Closes a bench chiller's back and lets cooling air out. Seen from behind, in mm: x from the middle, z from the floor, depth inward from the outer face.
- Hood and side panel: inner faces x ±139, z 423; M4 screws at depth 16, z 63 (both sides) and 372 (left); on top at x ±30, depth 18
- Base: underside z 34, sides x ±136.5; M4 roller screws at x ±117, depths 11 and 47
- Condenser outlet 189 × 233, centred z 290.5; no 12 mm finger may enter
- Foam seal, glued inside round the outlet, blanks the vents beside it: 242 × 245, opening 185 × 228
- Handle ears 1.5 × 43, outer faces x ±132, top z 287.5; M4 at depths 11 and 27, z 251 and 281; each lifts 175 N, 44 behind the panel
- C20 inlet 32 × 24.6 at (−103, 136)
- Closed knockouts: 18.5 round at (88, 136), (88, 107); 11 × 12 at (118, 107); D-sub 9 at (118, 136)
- Glycol spills; 1,500 yearly

Vents, handle and connectors share this panel. I take 1 mm stainless 304 for the glycol, turret-punched and bent, since one round tool makes all 2,448 vents.

They are 3.8 mm at 5 mm staggered pitch. That leaves 1.2 mm webs, wider than the sheet is thick, and 0.907 × (3.8/5)² = 52% open area.

The side flanges stand at x ±138. The 1 mm left to the hood and side panel takes the heads of rivet nuts. The bottom flange is 55 mm deep, the others 35 mm, because it must reach the roller screws at 47 mm.

The ears enter through 2.5 × 44 mm slots. Holes in the side flanges take welded standoffs that hold the ears at x ±132, so each slot ends 3.5 mm short of the bend. The pull puts 175 × 63 = 11 N·m on each group of four standoffs. The 1 mm flange needs a pull test for that.

Each knockout hangs on two 1 mm tabs.

CAD program (CadQuery, mm):

```python
"""Rear panel, drawn lying flat: the brief's z is y here, and depth runs toward -z."""

import math
import cadquery as cq

WIDTH = 280
HEIGHT = 424
CASE_Z = 33
SKIN, PLATE, HOOD_GAP = 1, 1.5, 1
SIDE_X = WIDTH / 2
FOLD = 35
PANEL_X, PANEL_TOP = SIDE_X - SKIN - HOOD_GAP, HEIGHT - SKIN - HOOD_GAP
BREAK_Z, UPPER_X = 387.5, 136.8  # above the break the rear panel has no side flanges
M4_CLEAR = 4.5
STANDOFF_4 = 7.1
RIVET_NUT = 6
SIDE_SCREWS = [(435, 401), (435, 63), (16, 63)]
PANEL_SCREWS = SIDE_SCREWS[1:] + [(435, 372), (16, 372)]  # the left side, seen from behind, is a panel of its own
TOP_SCREWS = [(-30, 18), (30, 18)]
ROLLERS = [(-117, 29), (117, 29)]
ROLLER_HOLES = 36
ROLLER_SCREWS = [(x, y + s * ROLLER_HOLES / 2) for x, y in ROLLERS for s in (-1, 1)]
VENT_PITCH, VENT_COLUMNS, VENT_ROWS, VENT_Z = 5, 28, 45, 290.5
VENT_D = 3.8
VENT_STEP = 2 * VENT_PITCH * math.cos(math.radians(30))
INLET, INLET_CUT, INLET_HOLES = (-103, 136), (32, 24.6), 42  # IEC 60320 C20
DSUB, DSUB_HOLES, SPARE_D = (118, 136), 25, 3.2  # D-sub 9
KNOCKOUTS, KNOCKOUT_D, SHEAR = [(88, 136), (88, 107)], 18.5, 0.2
OBLONG_KNOCKOUTS = [(DSUB, (19.5, 11, 3)), ((118, 107), (11, 12, 5))]  # the D-sub's sides stand upright
EAR_X = 132
EAR_H = 43
EAR_TOP = 287.5
EAR_SLOT, SLOTS = (PLATE + 1, EAR_H + 1), [(s * (EAR_X - PLATE / 2), EAR_TOP - EAR_H / 2) for s in (-1, 1)]
EAR_SCREWS = [(y, z) for y in (11, 27) for z in (251, 281)]
X, Y, Z = cq.Vector(1, 0, 0), cq.Vector(0, 1, 0), cq.Vector(0, 0, 1)


def holes(body, d, places, plane, offset, reach=3):
    start = cq.Workplane(plane).workplane(offset=offset + reach)
    return body.copyWorkplane(start).pushPoints(places).hole(d, 2 * reach)


def fold(edge, out, up, width, height, t):
    """A right-angle flange, inside radius t; edge is the middle of its outside corner."""
    a = t * math.sqrt(0.5)
    return (
        cq.Workplane(cq.Plane(edge, out, out.cross(up)))
        .moveTo(-2 * t, 0)
        .threePointArc((-2 * t + 2 * a, 2 * t - 2 * a), (0, 2 * t))
        .lineTo(0, height)
        .lineTo(-t, height)
        .lineTo(-t, 2 * t)
        .threePointArc((-2 * t + a, 2 * t - a), (-2 * t, t))
        .close()
        .extrude(width / 2, both=True)
    )


def patch(u0, u1, v0, v1):
    return cq.Workplane("XY").moveTo(u0, v0).rect(u1 - u0, v1 - v0, centered=False).extrude(-SKIN)


def end_tray(side_top, sole):
    """The panel before it is cut: outer face on z = 0, four flanges behind it."""
    flat_x, low, high = PANEL_X - 2 * SKIN, CASE_Z + 2 * SKIN, PANEL_TOP - 2 * SKIN
    tray = (
        patch(-flat_x, flat_x, low, high)
        .union(fold((0, PANEL_TOP, 0), Y, -Z, 2 * flat_x, FOLD, SKIN))
        .union(fold((0, CASE_Z, 0), -Y, -Z, 2 * flat_x - 12, sole, SKIN))
    )
    for s in (-1, 1):
        tray = tray.union(fold((s * PANEL_X, (low + side_top) / 2, 0), X * s, -Z, side_top - low, FOLD, SKIN))
    return tray


def slugs(grow):
    """The four knockouts, grown all round."""
    blanks = cq.Workplane("XY").pushPoints(KNOCKOUTS).circle(KNOCKOUT_D / 2 + grow).extrude(-SKIN)
    for place, (w, h, r) in OBLONG_KNOCKOUTS:
        blanks = blanks.union(
            cq.Workplane("XY")
            .center(*place)
            .rect(w + 2 * grow, h + 2 * grow)
            .extrude(-SKIN)
            .edges("|Z")
            .fillet(r + grow)
        )
    return blanks


def knockout_lines():
    """The sheared outlines of the four knockouts, each of which hangs on two tabs."""
    places = KNOCKOUTS + [place for place, size in OBLONG_KNOCKOUTS]
    tabs = cq.Workplane("XY").pushPoints(places).rect(KNOCKOUT_D + 4, 1).extrude(-SKIN)
    return slugs(SHEAR).cut(slugs(0)).cut(tabs)


spare_holes = [
    (x + s * apart / 2, y)
    for (x, y), apart in ((INLET, INLET_HOLES), (DSUB, DSUB_HOLES))
    for s in (-1, 1)
]

panel = (
    end_tray(BREAK_Z, 55)
    .union(patch(-UPPER_X, UPPER_X, BREAK_Z + 2.8, PANEL_TOP - 2 * SKIN))
    .cut(knockout_lines())  # drawn as slits, where the punch only shears
    .pushPoints([INLET])
    .rect(*INLET_CUT)
    .cutBlind(-SKIN)
    .pushPoints(spare_holes)
    .circle(SPARE_D / 2)
    .cutBlind(-SKIN)
    .pushPoints(SLOTS)
    .rect(*EAR_SLOT)
    .cutBlind(-SKIN)
)

for s, screws in ((1, SIDE_SCREWS), (-1, PANEL_SCREWS)):
    panel = holes(panel, RIVET_NUT, [(z, -y) for y, z in screws if y < FOLD], "YZ", s * PANEL_X)
    panel = holes(panel, STANDOFF_4, [(z, -y) for y, z in EAR_SCREWS], "YZ", s * PANEL_X)
panel = holes(panel, RIVET_NUT, [(-y, x) for x, y in TOP_SCREWS], "ZX", PANEL_TOP)
panel = holes(panel, M4_CLEAR, [(-y, x) for x, y in ROLLER_SCREWS], "ZX", CASE_Z)

for less in (0, 1):
    panel = (
        panel.copyWorkplane(cq.Workplane("XY", origin=(0, VENT_Z, 0)))
        .rarray(VENT_STEP, VENT_PITCH, VENT_COLUMNS - less, VENT_ROWS - less)
        .hole(VENT_D, 2 * SKIN)
    )

result = panel
```
